- Two identical pieces, one turned half round the jack's long axis, close its rear. Squeezed together, they push a wire cap home and stay shut until opened by hand.
- Datum: y back from the jack's face, x and z from its axis.
- Hinge seat: groove of radius 0.9 at y = 13.8, z = 8.9, in a deck 14.2 wide; hooks hold its ends, and a lip 4 wide guards its middle.
- Housing ends at y = 18.6; hooks and a latch fill the middle above it to y = 18.4.
- Cap: four ears, x = ±5.85 to ±7.25, z = ±3.5 to ±7.9, rear faces at y = 21.3 when home; they start at least 2.2 further back.
- Cable support: radius 5.8 round the axis.
- Loads: 60 N on the cap from each cover; squeeze at most 50 N.
- Width at most 18. V-0, indoors.
- 2,000,000 a year.

The ears need 60 N from a thumb, so the cover is a lever. Inside each side wall a hooked cam has an arc of radius 7.7, centred 4 mm below the hinge. With the thumb about 13 mm out the ratio is near 3.3, or 18 N before friction. A flat at y = 21.35 then keeps the cap within about 0.15 of home, with the hinge's 0.1 of play.

I mould it in PC V0, because the 1.6 hinge bar must bow over the lip and the catch must flex. The sides are 1.25 thick and the roof 1.8, thinning to about 1.3 at the rear of the thumb rest. The arms deepen toward the skirt, which meets the housing and stops the cover.

A finger at one rear corner hooks 0.8 behind a keeper that sits at the opposite corner, so two equal pieces catch each other. Both faces are raked 10°, so load draws them together. The finger tapers from 2.2 to 1.5, and its flared end leads the keeper in and gives a fingertip hold. The thumb rest is dished and grooved.

The model, in FreeCAD:

```python
"""Cover. The upper cover; the lower one is the same piece turned about the jack's axis."""

import FreeCAD as App
import Part
from FreeCAD import Vector
from math import cos, radians, sin, sqrt, tan

DRAFT, PLAY, WALL, EDGE_R, BREAK, LAND = 0.5, 0.1, 1.2, 0.5, 0.2, 0.5
BODY_W = 17.4
BODY_END = 18.6
DECK_W = 14.2
DECK_Y = 11.9
HINGE_Y, HINGE_Z, BAR_R = 13.8, 8.9, 0.8
HOOK_END = 16.7
COVER_Y, COVER_END, COVER_Z, ROOF_T, SIDE_T, SEAM = 18.9, 29.8, 10.4, 1.8, 1.25, PLAY / 2
KNUCKLE_END, KNUCKLE_Z, KNUCKLE_SLOPE = 15.7, 10.1, 25
GUSSET_Z, GUSSET_R = 7, 0.8  # the arms deepen to this at the skirt
DISH, DISH_R, DISH_Y = 0.45, 65, 19.5
GRIP_Y, GRIP_R, GRIP_W, GRIP_GROOVES, GRIP_DEPTH, GRIP_FADE = 26, 1.6, 0.75, 3, 0.25, 0.08
BOSS_X, BOSS_W, BOSS_RISE, BOSS_R = 5.5, 3, 0.3, 2.3
BOSS_UNDER, FINGER_Y, FINGER_T, FINGER_END_T = 8, 30.85, 2.2, 1.5  # tapered spring finger under the boss
KEEPER_Z, BARB, RAKE = 1.3, 0.8, 10  # catch between the covers, raked so that load draws it in
HORN_Y, HORN_Z, HORN_T = 32.7, -5.9, 1.1  # the finger's flared end leads the keeper in, and lifts the finger
CAM_Y, CAM_END, CAM_TOP, CAM_Z, CAM_R = 20.1, 23.2, 8, 4.9, 7.7  # cams that draw the wire cap in, at a lever ratio over 3
CAP_END = 21.3
CABLE_D = 9
COLLAR_R = CABLE_D / 2 + PLAY + WALL
CLEAR_X = COLLAR_R + 2 * PLAY


def band(z, width, v0, v1, height, taper=0):
    """A block that starts at height z, centred on the jack's middle plane; a taper narrows it on its way."""
    u, v, inset = width / 2, (v1 - v0) / 2, abs(height) * tan(radians(taper))
    low, high = (0, inset) if height > 0 else (inset, 0)
    block = Part.makeWedge(
        low - u, min(z, z + height), low - v, high - v, high - u,
        u - low, max(z, z + height), v - low, v - high, u - high,
    )
    block.rotate(Vector(0, 0, 0), Vector(1, 0, 0), 90)
    block.translate(Vector(0, (v0 + v1) / 2, 0))
    return block


def side_view(x, width, points, bulge=None):
    """A side view of (y, z) points, extruded from x; with a bulge, an arc through it closes the outline."""
    corners = [Vector(x, y, z) for y, z in points]
    if bulge:
        closing = Part.Arc(corners[-1], Vector(x, *bulge), corners[0])
    else:
        closing = Part.LineSegment(corners[-1], corners[0])
    wire = Part.Wire([Part.makePolygon(corners), closing.toShape()])
    return Part.Face(wire).extrude(Vector(width, 0, 0))


def cross_edges(shape, *spots):
    """The edges along X that pass through the given (y, z) spots."""
    return [
        edge for edge in shape.Edges
        if any(all(abs(p.Y - y) < 1e-4 and abs(p.Z - z) < 1e-4 for p in edge.Vertexes) for y, z in spots)
    ]


def dish(front=0, rear=0):
    """The cylinder that sweeps the thumb rest, which deepens toward the rear; each end may be sunk further."""
    origin = Vector(0, COVER_END, COVER_Z - DISH - rear + DISH_R)
    normal = Vector(0, COVER_END - DISH_Y, front - rear - DISH).normalize()
    reach = COVER_END - COVER_Y
    return Part.makeCylinder(DISH_R, 2 * reach, origin - normal * reach, normal)


def thumb_grooves():
    """U-shaped grooves that follow the dish and fade toward the rear edge."""
    length = 2 * (COVER_END - GRIP_Y)
    z, end = COVER_Z - ROOF_T, GRIP_Y + length
    sunk = dish(GRIP_DEPTH, GRIP_FADE)
    grooves = []
    for n in range(0, 2 * GRIP_GROOVES, 2):
        inner, outer = GRIP_R + n * GRIP_W, GRIP_R + (n + 1) * GRIP_W
        wire = Part.Wire([
            Part.Arc(Vector(-outer, GRIP_Y, z), Vector(0, GRIP_Y - outer, z), Vector(outer, GRIP_Y, z)).toShape(),
            Part.makePolygon([
                Vector(outer, GRIP_Y, z), Vector(outer, end, z), Vector(inner, end, z), Vector(inner, GRIP_Y, z),
            ]),
            Part.Arc(Vector(inner, GRIP_Y, z), Vector(0, GRIP_Y - inner, z), Vector(-inner, GRIP_Y, z)).toShape(),
            Part.makePolygon([
                Vector(-inner, GRIP_Y, z), Vector(-inner, end, z), Vector(-outer, end, z), Vector(-outer, GRIP_Y, z),
            ]),
        ])
        grooves.append(Part.Face(wire).extrude(Vector(0, 0, 2 * ROOF_T)).common(sunk))
    return Part.makeCompound(grooves)


def press_cams():
    """A hooked cam on each side wall: its arc draws an ear of the wire cap forward, and its flat keeps the cap home."""
    inner, outer = CLEAR_X, BODY_W / 2 - LAND
    middle = (inner + outer) / 2
    cam = band(COVER_Z - ROOF_T, outer - inner, CAM_Y, CAM_END, SEAM + ROOF_T - COVER_Z, DRAFT)
    cams = Part.makeCompound([cam.translated(Vector(x, 0, 0)) for x in (-middle, middle)])
    flat = CAP_END + SEAM
    hook = side_view(
        -BODY_W / 2,
        BODY_W,
        [
            (flat, CAM_Z + sqrt(CAM_R**2 - (flat - HINGE_Y) ** 2)),
            (flat, CAM_TOP),
            (HINGE_Y, CAM_TOP),
            (HINGE_Y, 0),
            (HINGE_Y + sqrt(CAM_R**2 - CAM_Z**2), 0),
        ],
        bulge=(HINGE_Y + CAM_R, CAM_Z),
    )
    return cams.cut(hook)


def catch_finger():
    """The spring finger that hangs from the boss, with its barb and its flared end."""
    catch, tooth, rake = -KEEPER_Z - 2 * PLAY, FINGER_Y - PLAY - BARB, tan(radians(RAKE))
    horn, waist = Vector(0, HORN_Y, HORN_Z), FINGER_Y + FINGER_END_T
    ramp = (Vector(0, tooth, catch - BREAK) - horn).normalize()
    heel = horn + Vector(0, ramp.z, -ramp.y) * HORN_T
    bend = heel + ramp * ((waist - heel.y) / ramp.y)
    width = BOSS_X + BOSS_W - CLEAR_X
    finger = side_view(CLEAR_X, width, [
        (COVER_END, BOSS_UNDER + LAND), (COVER_END, BOSS_UNDER), (FINGER_Y, BOSS_UNDER),
        (FINGER_Y, catch - PLAY * rake), (tooth, catch + BARB * rake), (tooth, catch - BREAK),
        (horn.y, horn.z), (heel.y, heel.z), (bend.y, bend.z),
        (waist, catch), (FINGER_Y + FINGER_T, BOSS_UNDER),
    ])
    finger = finger.makeFillet(EDGE_R, cross_edges(finger, (FINGER_Y, BOSS_UNDER)))
    finger = finger.makeFillet(BREAK, cross_edges(finger, (horn.y, horn.z), (heel.y, heel.z)))
    # The finger's inner face, drafted toward its end; the cable tie passes inside it
    draft, low, high = tan(radians(DRAFT)), 2 * HORN_Z, BOSS_UNDER + LAND
    inside = Part.Face(Part.makePolygon([
        Vector(0, 0, low), Vector(CLEAR_X + (BOSS_UNDER - low) * draft, 0, low),
        Vector(CLEAR_X + (BOSS_UNDER - high) * draft, 0, high), Vector(0, 0, high), Vector(0, 0, low),
    ])).extrude(Vector(0, 2 * HORN_Y, 0))
    return finger.cut(inside)


slope, rear, ledge = radians(KNUCKLE_SLOPE), COVER_END - LAND, FINGER_Y - PLAY
brow_y, brow_z = HINGE_Y - BAR_R * sin(slope), HINGE_Z + BAR_R * cos(slope)
skirt, side, ceiling = BODY_END + PLAY, BODY_W / 2 - EDGE_R - PLAY, COVER_Z - ROOF_T
lean = (ceiling - SEAM) * tan(radians(DRAFT))

# Drafted block, with conical corners at the rear
corner_r, height = EDGE_R + PLAY, COVER_Z - SEAM
inset = height * tan(radians(DRAFT))
corner_x, corner_y = BODY_W / 2 - corner_r, COVER_END - corner_r
middle = side_view(-corner_x, 2 * corner_x, [
    (DECK_Y, SEAM), (COVER_END, SEAM), (COVER_END - inset, COVER_Z), (DECK_Y, COVER_Z),
])
flanks = Part.Face(Part.makePolygon([
    Vector(-BODY_W / 2, DECK_Y, SEAM), Vector(BODY_W / 2, DECK_Y, SEAM),
    Vector(BODY_W / 2 - inset, DECK_Y, COVER_Z), Vector(inset - BODY_W / 2, DECK_Y, COVER_Z),
    Vector(-BODY_W / 2, DECK_Y, SEAM),
])).extrude(Vector(0, corner_y - DECK_Y, 0))
corners = []
for x, turn in ((corner_x, 0), (-corner_x, 90)):
    centre = Vector(x, corner_y, SEAM)
    corner = Part.makeCone(corner_r, corner_r - inset, height, centre, Vector(0, 0, 1), 90)
    corner.rotate(centre, Vector(0, 0, 1), turn)
    corners.append(corner)
cover = middle.multiFuse([flanks] + corners).removeSplitter()
rim = [
    edge for edge in cover.Edges
    if all(abs(p.Z - COVER_Z) < 1e-4 for p in edge.Vertexes) and edge.CenterOfMass.y > DECK_Y + PLAY
]
cover = cover.makeFillet(EDGE_R - PLAY, rim)

# Side view: knuckle, arm over the housing, and skirt, which the housing stops from closing too far
outline = side_view(
    -BODY_W,
    2 * BODY_W,
    [
        (HINGE_Y, HINGE_Z - BAR_R),
        (skirt, GUSSET_Z),
        (skirt + GUSSET_Z * tan(radians(DRAFT)), 0),
        (COVER_END, 0),
        (COVER_END, COVER_Z),
        (HOOK_END, COVER_Z),
        (brow_y + (KNUCKLE_Z - brow_z) / tan(slope), KNUCKLE_Z),
        (brow_y, brow_z),
    ],
    bulge=(HINGE_Y - BAR_R, HINGE_Z),
)
outline = outline.makeFillet(GUSSET_R, cross_edges(outline, (skirt, GUSSET_Z)))
cover = cover.common(outline)

# Hollow, with a cam on each side
for front, top in ((DECK_Y, CAM_TOP), (COVER_Y - lean, ceiling)):
    cover = cover.cut(band(SEAM, BODY_W - 2 * SIDE_T, front, COVER_END - WALL, top - SEAM, DRAFT))
cover = cover.fuse(press_cams())

# Window for hooks and latch, and the hinge bar
cover = cover.cut(band(CAM_TOP, DECK_W + 2 * PLAY, DECK_Y, COVER_Y, COVER_Z))
cover = cover.cut(band(HINGE_Z + LAND, BODY_W - 2 * SIDE_T, KNUCKLE_END, COVER_Y, COVER_Z))
bar = Part.makeCylinder(
    BAR_R, DECK_W + 2 * PLAY, Vector(-DECK_W / 2 - PLAY, HINGE_Y, HINGE_Z), Vector(1, 0, 0)
)
cover = cover.fuse(bar)

# Dished and grooved thumb rest
cover = cover.cut(dish()).cut(thumb_grooves())

# Way out for the cable and the wire cap's saddle
cover = cover.cut(Part.makeCylinder(CLEAR_X, 2 * WALL, Vector(0, COVER_END, 0), Vector(0, -1, 0)))

# Boss with the catch finger, at the right rear corner
boss = side_view(BOSS_X, BOSS_W, [
    (rear, BOSS_UNDER), (FINGER_Y + FINGER_T, BOSS_UNDER), (FINGER_Y + FINGER_T, COVER_Z + BOSS_RISE),
    (COVER_END + BREAK, COVER_Z + BOSS_RISE), (rear, COVER_Z - DISH),
])
boss = boss.makeFillet(BOSS_R, cross_edges(boss, (FINGER_Y + FINGER_T, COVER_Z + BOSS_RISE)))
cover = cover.fuse(boss).fuse(catch_finger())

# Keeper for the other cover's finger, at the left
keeper = side_view(-side, side - CLEAR_X - PLAY, [
    (rear, SEAM), (COVER_END + BREAK, SEAM), (ledge, KEEPER_Z - LAND + PLAY), (ledge, KEEPER_Z),
    (rear, KEEPER_Z - (ledge - rear) * tan(radians(RAKE))),
])
cover = cover.fuse(keeper)

result = cover.removeSplitter()
Part.show(result)
```
